A coloured cover lies on the roof of a small toy car and is the first thing a child leans on. Measure from the body's centre, x to the rear, z up from the shells' joint.

What it has to suit:
- The roof is a sphere of 100 mm radius with its crown at (-3, 0, 26.5). It rounds off with 8 mm radii into side walls that lean in by 2.2°. At z = 0 these stand 28.3 mm from the middle at x = 0, and bow in plan with a radius of 80.6 mm to 19.3 mm at x = ±37.
- A scoop of 40 mm radius is cut from each front corner of the roof. Its edge runs from about (-36.8, ±11.2), at the roof's front end, to (-12, ±19), and turns out from there to (-7, ±26).
- Two fins rise from the roof. Their inner faces run from (6.3, ±24.6) to (31, ±9.8).
- The roof has two Ø5.2 wells at x = ±10, y = 0, with floors at z = 20.5. A 2.3 x 6 mm tapping screw comes up through each 1.2 mm floor.
- 50 N from a hand, anywhere on top.
- No fastener may show. 200,000 a year.

The hand's load should pass straight into the roof, so the cover follows it with a gap of only 0.1 mm and can be thin: 1.2 mm of ABS, moulded in its own colour. Beads 0.5 mm high run along both flanks and give the edge some depth. In front the flanks overhang the scoops by up to 2 mm. They are 1.7 mm thick there: 50 N on the very edge, over 10 mm of its length, bends them with 100 N mm, or 21 MPa, about half of what ABS bears.

Two posts of 5 mm reach down into the wells and stand on their floors. The screws come from inside and reach 4.8 mm into them; 1.8 mm of that is their point, so 3 mm of full thread holds. The pilot holes end at least 1 mm under the outer surface, so no hole shows on top. But the posts' walls are 1.6 mm thick under a skin of 1.2 mm, and can leave sink marks above them. Grain the mould's upper face to hide these, and look for them on the first mouldings.

In plan the cover is narrow at the nose and widest at the middle, where a wing about 10 mm wide runs down each side to z = 0. Behind the wings its edges follow the fins, a few tenths of a millimetre inside them. All outer edges are drafted upwards, so the piece comes out of a two-part mould. The beads' inner steps are only 0.5 mm high, but upright they would have no draft at all, and the mould's grain would scrape them as it opens. So they lean outwards by at least 3°.

The part in FreeCAD (millimetres):

```python
"""Top cover."""

import math
import FreeCAD as App
import Part
from FreeCAD import Vector

RIB = 1.2
RIB_DRAFT = 0.6
PILOT = 1.8
BOSS = 5.0
SHORT_SCREW = 6
BODY_END = 37
BODY_HALF = 28.3
END_HALF = 19.3
BODY_TOP = 26.5
ROOF_R = 100
ROOF_X = -3
SHOULDER_R = 8
SIDE_DRAFT = 2.2
FIN = ((6.3, 24.6, 18), (15, 19.4, 24.8), (31, 9.8, 19.5))
COVER_T, COVER_GAP, WING_HALF = 1.2, 0.1, 5
COVER_BEAD, COVER_FIELD = 0.5, [(-38, 6.8), (-24, 14.2), (-11, 19), (0, 20.3), (8, 19), (36, 4.5)]  # a bead runs along each flank of the cover and down its wing
BEAD_DRAFT = 4  # of the beads' inner steps, measured along y: at least 3 remain where the beads run aslant
COVER_NOSE, COVER_WAIST, COVER_TAIL = (-36, 10.3), (-11.5, 22), (30, 10.05)
COVER_SCREW_X = (-10, 10)
COVER_SEAT = 20.5


def tan(a):
    return math.tan(math.radians(a))


def post(x, y, d, root, tip, draft):
    """A round boss or core pin: d across at its tip, and wider toward its root."""
    high = abs(tip - root)
    return Part.makeCone(d / 2 + high * tan(draft), d / 2, high, Vector(x, y, root), Vector(0, 0, tip - root))


def pilot(x, y, mouth, bottom):
    """The cored hole in which a screw forms its thread: PILOT across where the screw grips."""
    return post(x, y, PILOT - 2 * (abs(bottom - mouth) - 3) * tan(RIB_DRAFT), mouth, bottom, RIB_DRAFT)


def spline(points, **tangents):
    curve = Part.BSplineCurve()
    curve.interpolate(Points=points, **tangents)
    return curve


def mirrored(edge):
    return edge.mirror(Vector(0, 0, 0), Vector(0, 1, 0))


def lens(inset, z):
    """The body's plan, drawn up to z with the draft of its sides."""
    bulge = BODY_HALF - END_HALF
    radius = (BODY_END**2 + bulge**2) / (2 * bulge)
    tip = 2 * (radius - inset - z * tan(SIDE_DRAFT))
    root_end = BODY_END - inset
    end = root_end - z * tan(RIB_DRAFT)
    corners = [(-root_end, 0), (root_end, 0), (end, z), (-end, z), (-root_end, 0)]
    profile = Part.makePolygon([Vector(x, -BODY_END, h) for x, h in corners])
    plan = Part.Face(profile).extrude(Vector(0, 2 * BODY_END, 0))
    for side in (1, -1):
        plan = plan.common(post(0, side * (radius - BODY_HALF), tip, 0, z, SIDE_DRAFT))
    return plan


def dome(inset):
    """The upper body before its scoops are cut."""
    # the sphere's poles lie along x, so that its roof has neither pole nor seam
    ball = Part.makeSphere(ROOF_R - inset, Vector(ROOF_X, 0, BODY_TOP - ROOF_R), Vector(-1, 0, 0))
    top = lens(inset, BODY_TOP + 3).common(ball)
    roof = [f for f in top.Faces if isinstance(f.Surface, Part.Sphere)][0]
    return top.makeFillet(SHOULDER_R - inset, [e for e in roof.Edges if abs(e.CenterOfMass.y) > END_HALF - 5])


def cover_outline(z):
    """The cover's plan at height z, with its draft."""
    e = z * tan(RIB_DRAFT)
    (x0, y0), (x1, y1), (x2, y2) = COVER_NOSE, COVER_WAIST, COVER_TAIL
    nose, waist, tail = Vector(x0 + e, y0 - e, z), Vector(x1 + e, y1 - e, z), Vector(x2 - e, y2 - e, z)
    wing = [
        Vector(e - WING_HALF - 1.2, BODY_HALF - 2.3 - e, z),
        Vector(e - WING_HALF + 0.5, BODY_HALF + 2, z),
        Vector(WING_HALF - 0.3 - e, BODY_HALF + 2, z),
        Vector(WING_HALF + 0.6 - e, FIN[0][1] + 0.1 - e, z),
    ]
    flank = spline([nose, Vector((x0 + x1) / 2 + e, (y0 + y1) / 2 + 0.8 - e, z), waist, wing[0]])
    corners = wing + [tail]
    side = [flank.toShape()] + [Part.makeLine(a, b) for a, b in zip(corners, corners[1:])]

    # the rounded tail is one curve from flank to flank
    tip = Vector(tail.x + 3.5, 0, z)
    end = spline([tail, tip], InitialTangent=Vector(5, -3, 0), FinalTangent=Vector(0, -1, 0))
    end.join(spline([tip, Vector(tail.x, -tail.y, z)], InitialTangent=Vector(0, -1, 0), FinalTangent=Vector(-5, -3, 0)))

    front = Part.makeLine(Vector(nose.x, -nose.y, z), nose)
    return Part.Wire([front] + side + [end.toShape()] + [mirrored(s) for s in reversed(side)])


def cover_field():
    """What is cut away between the cover's two beads, down to its skin."""
    sections = []
    for z in (BODY_TOP / 2 + 3, BODY_TOP + 3):  # wider at the top, so that the mould lifts off the beads
        e = (BODY_TOP - z) * tan(BEAD_DRAFT)
        points = [Vector(x, y - e, z) for x, y in COVER_FIELD]
        side = spline(points).toShape()
        first, last = [Part.makeLine(p, Vector(p.x, -p.y, z)) for p in (points[0], points[-1])]
        sections.append(Part.Wire([side, last, mirrored(side), first]))
    return Part.makeLoft(sections, True, True).cut(dome(-COVER_T - COVER_GAP))


cover = Part.makeLoft([cover_outline(0), cover_outline(BODY_TOP + 2)], True, True)
cover = cover.common(dome(-COVER_T - COVER_GAP - COVER_BEAD))
cover = cover.cut(cover_field())
cover = cover.cut(dome(-COVER_GAP))
boss_limit = dome(-COVER_T / 2)
for x in COVER_SCREW_X:
    cover = cover.fuse(post(x, 0, BOSS, BODY_TOP + 1, COVER_SEAT, RIB_DRAFT).common(boss_limit))
cover = cover.removeSplitter()
for x in COVER_SCREW_X:
    cover = cover.cut(pilot(x, 0, COVER_SEAT - 0.2, COVER_SEAT + SHORT_SCREW - RIB + 0.5))

result = cover
Part.show(result)
```
